- The abutment for an M6 jack screw that pushes a track's rear wheel back to tension the track.
- It stands on the hull's outer face, on two M5 threads 24 mm apart, one above the other, 70 mm ahead of the wheel's axle and level with it.
- The jack screw runs rearward, 7 mm off the hull's face. Its end pushes the front edge of the wheel's slide, normally 38 mm ahead of the axle and up to 16 mm further forward with the track slack.
- The wheel turns 19 mm off the hull's face, and passes over the block.
- Load: up to 1.9 kN along the screw, from two track runs at 960 N each.
- Mud and water. 120 a year, two per robot.

A plain milled block of 6061-T6, 14 × 38 × 14 mm, does this job. The M6 thread runs through all 14 mm, more than twice its diameter, as aluminium threads want for a screw that is turned under load.

The push acts 7 mm above the hull and the block's edge lies 7 mm from its screws. Tipping therefore pulls the two M5 screws with 1.9 kN together, a small part of what they hold.

Height is the tight size. With 14 mm of block and low button heads of 2.75 mm, 2.25 mm remain under the turning wheel. Lengthwise, the block's rear face is 25 mm from the slide. The slide's 16 mm of slack travel fits in that with 9 mm to spare.

The model, in build123d:

```python
"""Jack block."""

from build123d import *

UP = (0, 0, 1)
EAST = (1, 0, 0)
STAND, HANG = (Align.CENTER, Align.CENTER, Align.MIN), (Align.CENTER, Align.CENTER, Align.MAX)
CUT = Mode.SUBTRACT
CLEAR = {3: 3.4, 4: 4.5, 5: 5.5, 6: 6.6, 8: 9}  # ISO 273 clearance holes


def grid(xs, ys):
    return [(x, y) for x in xs for y in ys]


def both(size):
    return -size, size


JACK_SCREWS = grid([0], both(12))
JACK_H = 14


def at(x=0, y=0, z=0, way=UP):
    """A place whose own z points along way."""
    return Location(Plane((x, y, z), z_dir=way))


def spots(points, z=0, way=UP):
    return [at(x, y, z, way) for x, y in points]


def drill(places, diameter, depth):
    """Holes that go in at these places, against their z."""
    with Locations(*places):
        Cylinder(diameter / 2, depth, align=HANG, mode=CUT)


with BuildPart() as jack:
    Box(14, 38, JACK_H, align=STAND)
    drill(spots(JACK_SCREWS, JACK_H), CLEAR[5], JACK_H)
    drill([at(7, 0, JACK_H / 2, EAST)], 6, 14)

result = jack.part
```
